- Rear bumper of a remote-controlled tracked mower, which backs into trees that its operator can't see. It also carries the sheet cowl round the silencer.
- x from the centre line, y rearward, z up from the ground.
- Bolts to two chassis plates, outer faces at x ±338, with M8 at (y 1905, z 402) and (1965, 402). A sleeve 15.6 mm across is welded in at each bolt.
- Hood: rear wall at y 2070, 752 mm wide, top at z 698.
- Cowl: its side edges weld on behind, at x ±355, y 2117, z 430 to 610.
- Impact: 6.5 kN forward on the cowl, at about z 520.
- 150 a year.

One bent tube makes the whole frame: a leg along each chassis plate, an upright behind the hood and a bar across the top. It needs only four bends and no joints.

The impact is 118 mm above the legs. When it meets the cowl's middle, half of it, 3.2 kN, bends each leg with about 380 Nm. A 34 × 3 mm tube, less the wall lost at the rear bolt, then sees about 210 MPa with the push along it. S235 would hold that, with little to spare, but not the same hit at the end of the cowl's flat back, 200 mm off the middle: the nearer leg then takes 78% of it, 5.1 kN and 600 Nm, and sees about 335 MPa. The tube is therefore made of S355, which holds that with 6% to spare; a harder hit there will bend the hoop.

All bends have an 85 mm radius, 2.5 times the diameter. They leave 88 mm straight on each upright for the bender's clamp and the cowl's weld, and 133 mm on each leg for the bolts. The tube's axis stands at y 2098, which leaves 11 mm behind the hood, and the top lies at z 677, below the hood's.

Holes of 16 mm are drilled right across the legs for the sleeves, which keep the bolts from crushing the tube.

CAD program (FreeCAD, mm):

```python
"""Rear hoop, a bent tube of S355. The origin is the middle of its top."""

import FreeCAD as App
import Part
from FreeCAD import Vector
import math

SKIRT_X = 338
HOOP_D, HOOP_WALL, HOOP_R, HOOP_Y, HOOP_ZS, HOOP_START, HOOP_BOLT_YS = 34, 3, 85, 2098, (402, 660), 1880, (1905, 1965)
HOOP_X, HOOP_SLEEVE_D = SKIRT_X + HOOP_D / 2, 16


def bent_path(points, radius):
    """A polyline with its right-angled corners rounded."""
    edges = []
    last = points[0]
    for before, corner, after in zip(points, points[1:], points[2:]):
        u = (before - corner).normalize()
        v = (after - corner).normalize()
        first, end = corner + u * radius, corner + v * radius
        middle = corner + (u + v) * (radius * (1 - math.sqrt(0.5)))
        edges.append(Part.LineSegment(last, first).toShape())
        edges.append(Part.Arc(first, middle, end).toShape())
        last = end
    edges.append(Part.LineSegment(last, points[-1]).toShape())
    return Part.Wire(edges)


def round_bar(diameter, path, start):
    profile = Part.Wire([Part.Circle(start, Vector(0, 1, 0), diameter / 2).toShape()])
    return path.makePipeShell([profile], True, False)


low, start = HOOP_ZS[0] - HOOP_ZS[1], HOOP_START - HOOP_Y
points = [
    Vector(HOOP_X, start, low),
    Vector(HOOP_X, 0, low),
    Vector(HOOP_X, 0, 0),
    Vector(-HOOP_X, 0, 0),
    Vector(-HOOP_X, 0, low),
    Vector(-HOOP_X, start, low),
]
path = bent_path(points, HOOP_R)
part = round_bar(HOOP_D, path, points[0]).cut(round_bar(HOOP_D - 2 * HOOP_WALL, path, points[0]))
for y in HOOP_BOLT_YS:
    part = part.cut(Part.makeCylinder(HOOP_SLEEVE_D / 2, 4 * HOOP_X, Vector(-2 * HOOP_X, y - HOOP_Y, low), Vector(1, 0, 0)))

result = part
Part.show(result)
```
